We wind each coil of a dry-type starting transformer on a tube, then slide the coil over its core limb. You are designing that tube, 3,600 a year.

The limb is a stack of steel strips, 32 × 54 mm, with square corners. The window between the yokes is 119 mm high. Insulating end plates slip over the tube and have an opening of 36.2 × 58.2 mm with 2 mm corners. Soft rings on those plates must take the pressure of the yokes; the tube must take none.

Flat copper wire of 2.8 × 1 mm is wound on it under tension. The copper can reach about 170 °C after hard starts, and the coil is tested at 2,500 V against the core. Finally everything is dipped in varnish and baked.

Heat decides the material. At 170 °C the usual thermoplastic bobbins soften, and a moulded one would need a tool anyway. Rigid tube of wound glass in a class H resin, good for 180 °C, is bought to section, and we only saw it to length.

The end plates allow 36 × 58 outside. I divide the 2 mm between that outline and the limb into 0.5 mm of play and a 1.5 mm wall. The play lets the tube pass over a stack of strips that is never quite even; the wall holds its shape under the wire's tension and insulates the winding from the core. The inside is 33 × 55 with 0.5 mm corners, and the outer corners have a 2 mm radius, so the wire isn't bent over a sharp edge.

The length is 117 mm, 1 mm short of the yoke at each end. The yokes therefore close on the soft rings, not on the tube.

The part in OpenSCAD (millimetres):

```openscad
// Coil former.

$fn = 96;

LIMB = 32;
STACK = 54;
WINDING_H = 104;
PACKER_T = 4;
CHEEK_T = 1;
CUSHION_SET = 2.5;
COIL_H = WINDING_H + 2 * (PACKER_T + CHEEK_T);
WINDOW_H = COIL_H + 2 * CUSHION_SET;
FORMER_PLAY = 0.5;
FORMER_T = 1.5;
FORMER_L = WINDOW_H - 2;  // it ends short of both yokes
w = LIMB + 2 * FORMER_PLAY;
length = STACK + 2 * FORMER_PLAY;
r = FORMER_PLAY;
build = FORMER_T;
height = FORMER_L;

module rounded_rectangle(x, y, radius) {
    offset(r = radius)
        square([x - 2 * radius, y - 2 * radius], center = true);
}

module ring() {
    linear_extrude(height = height, center = true)
        difference() {
            rounded_rectangle(w + 2 * build, length + 2 * build, r + build);
            rounded_rectangle(w, length, r);
        }
}

ring();
```
